Main arm of a 500 kg robot, between shoulder (A2) and elbow (A3).

- Datum: A2 axis and the A2 gear unit's flange face; arm upright, depth counted away from the column.
- A2 unit: 436 mm body reaching 140 mm into the arm, 24 M16 on 468 mm. It runs in oil that the arm holds.
- A3 unit: axis 1,300 mm up, face at depth 170, pilot 120 × 8 mm, 24 M16 on 256 mm, screwed from outside.
- Counterbalance: 50 mm pin 240 behind and 25 below A2; rod end 99 mm wide at depth 335; 69 kN.
- Shoulder buffers strike at radius 288 mm, centred 13 mm from the flange face toward the column, at −31° and 112° from the front.
- Elbow buffers strike a 70 mm wide stop 262 mm below A3, centred at depth 67 mm, at 124 kN.
- Zeroing: a 10 mm pin stands 6 mm out of the elbow stop's end, toward the column.
- Bending at A2: up to 48 kNm. Stiffness matters most.
- A 50 mm conduit runs up the arm, protected.
- 600 a year.

Stiffness, an oil bath and a hidden cable way all point to a closed hollow beam. I cast it in ductile iron with a sand core: it is over twice as stiff as aluminium, and a welded box would need the bath and bosses added plate by plate.

The wall is 25 mm. Near the elbow the beam is about 340 × 210 mm, with well-rounded corners and a section modulus of roughly 1.3 × 10⁶ mm³. Even the full 48 kNm gives 37 MPa there, so deflection sets the size.

The hub is a closed pot round the A2 unit, with M16 oil plugs. The head is a dished plate, with a ring ground under the A3 screw heads.

The heel holds its pin on both sides of the rod. Held outside only, 69 kN at 50 mm would bend the 50 mm pin to 281 MPa. The inner bore ends blind, to keep the oil in.

A hood over the hub carries the two shoulder stops, and a cast lug the elbow stop. The seats as drawn have only 0.45 mm of stock, for grinding. That is too little: a sand casting 1.75 m long can stray by 2 mm or more, so the seats would not clean up in their true places. Before the arm is made, the pattern needs about 5 mm on them, milled and bored on a horizontal boring mill down to the last 0.45 mm.

The part in build123d (millimetres):

```python
"""Link arm. The origin lies on the A2 axis, 115 mm from the gear unit's flange face toward the column; x runs to the front, z up to A3, and depth toward -y."""

import math
from collections import namedtuple
from functools import cache
from build123d import *

LINK = 1300
DRAFT = math.tan(math.radians(1.5))
STOCK = 3  # left on cast faces that are milled
GRINDING = 0.45  # left on the arm's cast seats for grinding; too little for a sand casting


def facing(origin, axis, across=None):
    """A plane at origin whose normal is axis."""
    return Plane(origin, x_dir=across or ((0, 1, 0) if abs(axis[0]) > 0.9 else (1, 0, 0)), z_dir=axis)


def polar(radius, angle, centre=(0, 0)):
    return centre[0] + radius * math.cos(math.radians(angle)), centre[1] + radius * math.sin(math.radians(angle))


def ring(radius, count, first=0):
    return [polar(radius, first + 360 * k / count) for k in range(count)]


def box(u0, u1, v0, v1, *radius):
    """The corners of a rectangle."""
    return [(u0, v0, *radius), (u1, v0, *radius), (u1, v1, *radius), (u0, v1, *radius)]


Y = (0, 1, 0)
Z = (0, 0, 1)
RIGHT = (0, -1, 0)
DOWN = (0, 0, -1)
SIDE = Plane.XZ  # outlines seen from the link arm's side; heights on it count toward -y
PITCH = {3: 0.5, 4: 0.7, 6: 1, 8: 1.25, 10: 1.5, 12: 1.75, 14: 2, 16: 2, 24: 3}
CLEARANCE = {3: 3.4, 4: 4.5, 6: 6.6, 8: 9, 10: 11, 12: 13.5, 14: 15.5, 16: 17.5, 24: 25}
Hole = namedtuple("Hole", "on d depth thread flat reamed", defaults=(0, False, False))  # on: its mouth, facing out; thread: depth tapped
Bolts = namedtuple("Bolts", "on spots size length grip")  # on: the face under the heads
Seat = namedtuple("Seat", "on radius bore depth height", defaults=(0, 0, STOCK + 1))  # a machined face with a chamfered bore


def spot(on, u=0, v=0, height=0):
    return Plane(on.from_local_coords((u, v, height)), x_dir=on.x_dir, z_dir=on.z_dir)


def carried(bolts, on):
    """A unit's bolts, in the frame of the link that carries the unit."""
    return bolts._replace(on=Plane(on.location * bolts.on.location))


def clear(bolts):
    return [Hole(spot(bolts.on, *s), CLEARANCE[bolts.size], bolts.grip + 1) for s in bolts.spots]


def thread(on, size, depth):
    return Hole(on, size, depth + 2 * PITCH[size], depth)


def tapped(bolts, through=0):
    depth = (through or bolts.length - bolts.grip) + 2 * PITCH[bolts.size]
    return [thread(spot(bolts.on, *s, -bolts.grip), bolts.size, depth) for s in bolts.spots]


def reaming(hole):
    return 0 if not hole.reamed else 0.2 if hole.d <= 13 else 0.5


def swung(on, angle):
    return Plane(on.location * Rot(0, 0, angle))


GAUGE_GAP = 2
NOTCH_PIN_D = 10
NOTCH_PIN_L = 50


def notch_pin_hole(top, proud):
    return Hole(top.offset(-proud), NOTCH_PIN_D, NOTCH_PIN_L - proud + 2, reamed=True)


Reducer = namedtuple("Reducer", "ratio kg flange_r body_r carrier_r length top seat spigot_r spigot_h input_r case_bolts carrier_bolts rated")


def level(z):
    return Plane.XY.offset(z)


def groups(radius, count, step):
    """Three groups of bolts, one over each post of a carrier."""
    return [polar(radius, post + step * (k - (count - 1) / 2)) for post in (60, 180, 300) for k in range(count)]


CARRIER_GRIP = 33
MAIN_GEAR = Reducer(273, 230, 250, 218, 190, 210, 35, 70, 130, 36, 22.5, Bolts(level(-35), ring(234, 24, 7.5), 16, 60, 35),
    Bolts(level(CARRIER_GRIP), groups(150, 6, 13), 16, 60, CARRIER_GRIP), 11200)
A3_GEAR = Reducer(273, 135, 205, 178, 155, 192, 80, 110, 60, 8, 22.5, Bolts(level(-80), ring(192, 24, 7.5), 12, 60, 30),
    Bolts(level(36), ring(128, 24, 7.5), 16, 60, 36), 10800)
A2_FACE = 45
BALANCE_Y = 450
PIN_D = 50
BUSH_D = 72
CONDUIT_D = 50
LINK_ROWS = [(-130, 205, 345, 545, 300, 125, 320, 30), (-10, 238, 332, 548, 296, 135, 300, 30), (120, 228, 292, 551, 284, 120, 235, 36),
             (255, 205, 250, 552, 280, 100, 160, 48), (400, 186, 220, 552, 293, 86, 112, 56), (550, 173, 198, 549, 301, 76, 92, 58),
             (700, 165, 184, 542, 303, 72, 84, 58), (850, 163, 176, 529, 303, 74, 86, 56), (1000, 169, 175, 508, 301, 88, 100, 52),
             (1150, 181, 182, 474, 297, 112, 116, 48), (LINK, 188, 188, 420, 293, 130, 130, 38.1)]
LINK_WALL, HUB_R, HUB_FACE, HOOD_R, HOOD_ENDS, SCOOP_Z = 25, 254, 382, 280, (-31, 112), 35
HUB_SEAT = Seat(facing((0, -A2_FACE - MAIN_GEAR.seat, 0), Y), HUB_R + 1, 2 * MAIN_GEAR.body_r, 16)
A3_FACE, DISH_R = 285, 160
HEAD_SEAT = Seat(facing((0, -A3_FACE, LINK), Y), 170, 2 * A3_GEAR.spigot_r, 10)
DISH_SEAT = Seat(spot(SIDE, 0, LINK, A3_FACE + A3_GEAR.carrier_bolts.grip), 144, height=1)
DISH_LAND, DISH_RELIEF = (115, 141), 0.5  # a ground ring under the heads of the A3 carrier screws
HEEL, HEEL_R, HEEL_GAP = (-240, -25), 88, 100
HEEL_FACE = spot(SIDE, *HEEL, 538)
HEEL_BORE, HEEL_SEAT = Hole(HEEL_FACE, PIN_D - 0.5, 187), Seat(HEEL_FACE, PIN_D / 2, PIN_D, 185)
HEEL_BOSS_R, HEEL_BOSS_L = 52, 80  # carries the heel pin's inner end, and keeps its bore blind to the A2 oil bath
CAP_R, CAP_T = 64, 6
CAP_BOLTS = Bolts(level(CAP_T), ring(52, 6), 6, 16, CAP_T)
LINK_INLET, LINK_OUTLET = (-45, -450, SCOOP_Z), (0, -402, 1095)
LINK_PADS = [facing((-62, -543, 205), RIGHT), facing((-24, -514, 990), (0, -0.985, 0.174))]
LINK_CAP = facing((15, -299, 890), Y)
SCOOP_HOLDER = facing((LINK_INLET[0], -415, -10), RIGHT)
STOP_R, LUG_HALF, LUG_FACE = 262, 35, 150
LINK_LEVEL_PLUG = Hole(facing((polar(305, -45)[0], -215, polar(305, -45)[1]), (1, 0, -1), Y), 16, 86, 16)
LINK_PLUG = thread(facing((0, -325, -HUB_R - 2), DOWN), 16, 40)
LINK_FILLER = thread(spot(SIDE, 25, -8, HUB_FACE + 16), 16, 44)
RIM_FACE = 142
A3_NOTCH = facing((0, -RIM_FACE - GAUGE_GAP, LINK - STOP_R), Y, Z)  # on the link arm


def outline(corners):
    """A closed wire through corners (u, v), or (u, v, radius) where they are rounded."""
    points, runs = [Vector(*c[:2]) for c in corners], []
    for k, (corner, p) in enumerate(zip(corners, points)):
        if len(corner) < 3:
            runs.append([p])
            continue
        a, b = (points[k - 1] - p).normalized(), (points[(k + 1) % len(points)] - p).normalized()
        half = math.acos(a.dot(b)) / 2
        leg, sag = corner[2] / math.tan(half), corner[2] / math.sin(half) - corner[2]
        runs.append([p + a * leg, p + (a + b).normalized() * sag, p + b * leg])
    edges = []
    for run, after in zip(runs, runs[1:] + runs[:1]):
        if len(run) == 3:
            edges.append(Edge.make_three_point_arc(*run))
        if (after[0] - run[-1]).length > 1e-6:
            edges.append(Edge.make_line(run[-1], after[0]))
    return Wire(edges)


def slab(corners, low, high, on=Plane.XY, mode=Mode.ADD):
    """Extrudes an outline from low to high along the plane's normal."""
    return extrude(on.offset(low) * Face(outline(corners)), high - low, dir=on.z_dir, mode=mode)


def turned(profile, on=Plane.XY, mode=Mode.ADD):
    """Revolves a profile (radius, height) about the plane's normal."""
    return revolve(on * (Plane.XZ * Face(outline(profile))), Axis(on.origin, on.z_dir), mode=mode)


def lofted(wires, mode=Mode.ADD, ruled=False):
    return add(Solid.make_loft(wires, ruled), mode=mode)


def post(on, radius, low, high, mode=Mode.ADD):
    return turned(box(0, radius, low, high), on, mode)


def boss(on, radius, depth):
    """A cast boss that widens from its face down into the wall."""
    return turned([(0, 0), (radius, 0, 2), (radius + depth / 5, -depth), (0, -depth)], on)


def pad(on, u0, u1, half, depth):
    """A cast pad that widens from its face down into the wall."""
    return lofted([on.offset(-z) * outline(box(u0 - z / 5, u1 + z / 5, -half - z / 5, half + z / 5, 4)) for z in (0, depth)], ruled=True)


def machined(*seats, chamfer=1):
    for s in seats:
        r = s.bore / 2
        mouth = [(r + chamfer, 0), (r, -chamfer)] if chamfer else [(r, 0)]
        turned([(0, s.height), (s.radius, s.height), (s.radius, 0), *([*mouth, (r, -s.depth), (0, -s.depth)] if r else [(0, 0)])], s.on, Mode.SUBTRACT)


def drilled(holes):
    tools = []
    for h in holes:
        r = (h.d - PITCH[h.d] if h.thread else h.d - reaming(h)) / 2
        mouth = [(h.d / 2, 0.5), *([(h.d / 2, -h.thread), (r, -h.thread)] if h.thread else [(h.d / 2, -h.depth)] if h.reamed else [])]
        profile = [(0, 0.5), *mouth, (r, -h.depth), (0, -h.depth - (0 if h.flat else 0.6 * r))]
        tools.append(h.on * Solid.revolve(Plane.XZ * Face(outline(profile)), 360, Axis.Z))
    add(tools, mode=Mode.SUBTRACT)


def holder_bolts(on, d=CONDUIT_D):
    return Bolts(on.offset(8), [(-d / 2 - 12, 0), (d / 2 + 12, 0)], 6, 20, 8)


def link_half(width, outer, inner, band, flank, belly):
    depth = outer - inner
    return [(band, -outer + band * DRAFT, 24), (width, -outer + flank, 0.55 * flank), (belly, -inner - 0.33 * depth, 0.3 * depth),
        (0.55 * belly, -inner - belly * DRAFT, 0.55 * depth)]


def link_section(z, front, rear, outer, inner, front_band, rear_band, flank, wall=0):
    if wall:
        rear, rear_band = min(rear, front + 55), min(rear_band, front_band + 90)
    outer, inner, belly = outer - wall, inner + wall, front - 8 - wall
    ahead = link_half(front - wall, outer, inner, front_band - wall / 3, 0.3 * (outer - inner), belly)
    behind = link_half(rear - wall, outer, inner, rear_band - wall / 3, flank - wall / 2, belly)
    return level(z) * outline([(0, -outer), *ahead, (0, -inner), *((-x, y, r) for x, y, r in reversed(behind))])


def link_room():
    with BuildPart(mode=Mode.PRIVATE) as room:
        lofted([link_section(*row, LINK_WALL) for row in [*LINK_ROWS[1:-1], (1200, 184, 184, 458, 296, 119, 122, 45)]])
        post(spot(SIDE, 0, LINK), DISH_R + 34, 200, 600, Mode.SUBTRACT)
        slab([(-420, 252), (-138, 16, 8), (-105, SCOOP_Z + 28, 40), (231, SCOOP_Z + 28, 136), (231, -200), (-420, -200)], 200, 600, SIDE, Mode.SUBTRACT)
    return room.part


@cache
def cored_mouth(r, face):
    """The chamfered mouth of a bore that is ground to radius r."""
    return [(0, face - 5), (r + 0.8, face - 5), (r + 0.8, face), (r - GRINDING, face + 0.8 + GRINDING)]


def link_casting():
    _, width, _, outer, inner, band, _, flank = LINK_ROWS[-1]
    head, seat, r = spot(SIDE, 0, LINK), -HUB_SEAT.on.origin.Y - GRINDING, MAIN_GEAR.body_r
    heel = [(-400, 0), polar(HEEL_R, 165, HEEL), (*polar(HEEL_R / math.cos(math.radians(40)), 205, HEEL), HEEL_R)]
    with BuildPart() as link:
        # beam and head
        lofted([link_section(*row) for row in LINK_ROWS])
        revolve(level(LINK) * Face(outline([(0, -outer), *link_half(width, outer, inner, band, flank, width - 8), (0, -inner)])), Axis(head.origin, RIGHT), 180)
        add(link_room(), mode=Mode.SUBTRACT)
        # heel, the scoop over the hub, and the slot in which the counterbalance rod swings
        slab([*heel, polar(HEEL_R, 245, HEEL), (-100, -200), (-400, -200)], 200, HUB_FACE + 1, SIDE, Mode.SUBTRACT)
        slab([*heel, (*polar(HEEL_R / math.cos(math.radians(40)), 285, HEEL), HEEL_R), (-90.5, SCOOP_Z, 12), (197, SCOOP_Z, 110), (197, -200), (-400, -200)],
            HUB_FACE, 600, SIDE, Mode.SUBTRACT)
        slab([(-570, 60), (-HUB_FACE, -105), (-HUB_FACE, -200), (-570, -200)], 60, 300, Plane.YZ, Mode.SUBTRACT)
        slab([(-420, 215), (-172, 8, 40), (-140, -60), (-140, -200), (-420, -200)], BALANCE_Y - HEEL_GAP / 2, BALANCE_Y + HEEL_GAP / 2, SIDE, Mode.SUBTRACT)
        post(HEEL_FACE, CAP_R + 2, 0, 30, Mode.SUBTRACT)
        # hub with the oil bath of the A2 reducer, and the hood whose ends meet the buffers
        turned([(0, seat), (HUB_R, seat), (HUB_R, HUB_FACE + 2, 14), (0, HUB_FACE + 2)], SIDE)
        hood = Plane(SIDE.location * Rot(0, 0, HOOD_ENDS[0])) * (Plane.XZ * Face(outline([(HUB_R + 2, 70), (HOOD_R, 70, 5), (HOOD_R, 135, 30), (HUB_R - 6, 190),
            (HUB_R - 6, 120), (HUB_R + 2, 120)])))
        revolve(hood, Axis((0, 0, 0), RIGHT), HOOD_ENDS[1] - HOOD_ENDS[0])
        for angle, sense in zip(HOOD_ENDS, (1, -1)):
            slab([(HUB_R + 4, -sense), (320, -sense, 4), (320, 40 * sense, 25), (250, 115 * sense), (HUB_R + 4, 40 * sense)], 72, 133, swung(SIDE, angle))
        boss(LINK_LEVEL_PLUG.on, 16, 62)
        pad(SCOOP_HOLDER, -45, 45, 15, 36)
        boss(LINK_PLUG.on, 18, 10)
        boss(LINK_FILLER.on, 18, 18)
        turned([*cored_mouth(r, seat), (r - GRINDING, seat + 14), (r + 4, seat + 20), (r + 4, HUB_FACE - 22, 20), (0, HUB_FACE - 22)], SIDE, Mode.SUBTRACT)
        turned([(0, 0), (HEEL_BOSS_R, 0, 3), (HEEL_BOSS_R, -HEEL_BOSS_L, 25), (0, -HEEL_BOSS_L)], spot(SIDE, *HEEL, BALANCE_Y - HEEL_GAP / 2))
        # dished head, and the lug that meets the A3 buffers
        boss(HEAD_SEAT.on.offset(GRINDING), 162, 65)
        pilot, bottom = HEAD_SEAT.bore / 2, A3_FACE + HEAD_SEAT.depth
        turned([*cored_mouth(pilot, A3_FACE - GRINDING), (pilot - GRINDING, bottom), (0, bottom)], head, Mode.SUBTRACT)
        floor = -DISH_SEAT.on.origin.Y - DISH_RELIEF
        turned([(0, floor), (DISH_R - 5, floor, 10), (DISH_R + 14, 560), (0, 560)], head, Mode.SUBTRACT)
        turned(box(*DISH_LAND, -DISH_RELIEF, GRINDING), DISH_SEAT.on)
        slab([(-320, LINK - 370), (-LUG_FACE, LINK - STOP_R - 35, 20), (-LUG_FACE, LINK - STOP_R + 35, 8), (-320, LINK - STOP_R + 40)], -LUG_HALF, LUG_HALF, Plane.YZ)
        # mounting pads, the flute between them, cable ways and the core's port
        slab(box(-62, 62, -34, 34, 6), 0, 20, LINK_PADS[0], Mode.SUBTRACT)
        slab(box(-60, 60, -34, 34, 6), -14, 0, LINK_PADS[1])
        lofted([level(z) * outline([(x - 22, -y - 3), (x + 22, -y - 3), (x, -y + 6)]) for z, x, y in ((262, -70, 555), (450, -60, 549), (700, -46, 540),
            (925, -32, 523))], Mode.SUBTRACT)
        boss(LINK_CAP, 36, 14)
        post(LINK_CAP, 24, -40, 1, Mode.SUBTRACT)
        post(facing(LINK_INLET, Z), BUSH_D / 2, -1, 45, Mode.SUBTRACT)
        post(facing(LINK_OUTLET, Z), BUSH_D / 2, -15, 70, Mode.SUBTRACT)
    return link.part


LINK_HOLES = [*tapped(carried(MAIN_GEAR.case_bolts, facing((0, -A2_FACE, 0), Y))), *clear(carried(A3_GEAR.carrier_bolts, spot(SIDE, 0, LINK, A3_FACE))),
              *tapped(carried(CAP_BOLTS, HEEL_FACE)), *(thread(spot(on, u, 6), 8, 9) for on in LINK_PADS for u in (-14, 14)),
              *tapped(holder_bolts(SCOOP_HOLDER)), notch_pin_hole(A3_NOTCH, LUG_FACE - RIM_FACE - GAUGE_GAP), LINK_PLUG, LINK_FILLER, LINK_LEVEL_PLUG]

with BuildPart() as link:
    add(link_casting())
    machined(HUB_SEAT, HEAD_SEAT, DISH_SEAT)
    drilled([HEEL_BORE, *LINK_HOLES])
    post(HEEL_FACE, HEEL_SEAT.radius, -HEEL_SEAT.depth, 0, Mode.SUBTRACT)

result = link.part
```
